- Closes the curved front or rear end of a mower deck against thrown stones.
- Datum: the deck plate's top face.
- The plate's edge is an arc of 857 mm radius across a deck 840 mm wide. Flat side walls meet the skirt at both ends and hang down 66 mm.
- Blades turn 54 mm below the datum, tips at 117 m/s, on a 400 mm radius. Their axis is 459 mm from the middle of the arc.
- At the lowest cut, the ground is 75 mm below the datum.
- Wet grass, grit, knocks from kerbs.
- 1,200 a year.

A stone leaves the blades almost level, so the skirt must reach below their plane without touching the ground. I make it 66 mm deep, in line with the side walls. That is 12 mm below the blades and leaves 9 mm to the ground at the lowest cut.

It is a 3 mm strip of S235, laser-cut flat and rolled to an 860 mm outside radius. Its inner face then lies against the plate's 857 mm edge all along, ready for a continuous weld. The sweep is 58.5 degrees, which brings both ends to the deck's sides. Mild steel dents where a harder sheet might crack; whether 3 mm stops every stone needs a throw test.

Nothing is bolted to the skirt, so it has no holes. An open 8 mm hole 32 mm below the top would be only 22 mm above the blades, and a stone smaller than 8 mm could fly straight through. The edges are broken by 0.3 mm, since people clean here by hand.

The model, in CadQuery:

```python
"""Deck skirt."""

import math
import cadquery as cq

EDGE_BREAK = 0.3  # on cut edges that a hand meets
DECK_DEPTH = 66
DECK_Y = 420
DECK_R = 860
SKIRT_T = 3

SKIRT_SWEEP = 2 * math.degrees(math.asin(DECK_Y / DECK_R))
deburred = True

skirt = (
    cq.Workplane("XZ")
    .moveTo(DECK_R - SKIRT_T / 2, -DECK_DEPTH / 2)
    .rect(SKIRT_T, DECK_DEPTH)
    .revolve(SKIRT_SWEEP, (0, 0, 0), (0, 1, 0))
)
if deburred:
    skirt = skirt.faces("%CYLINDER").edges().chamfer(EDGE_BREAK)

result = skirt
```
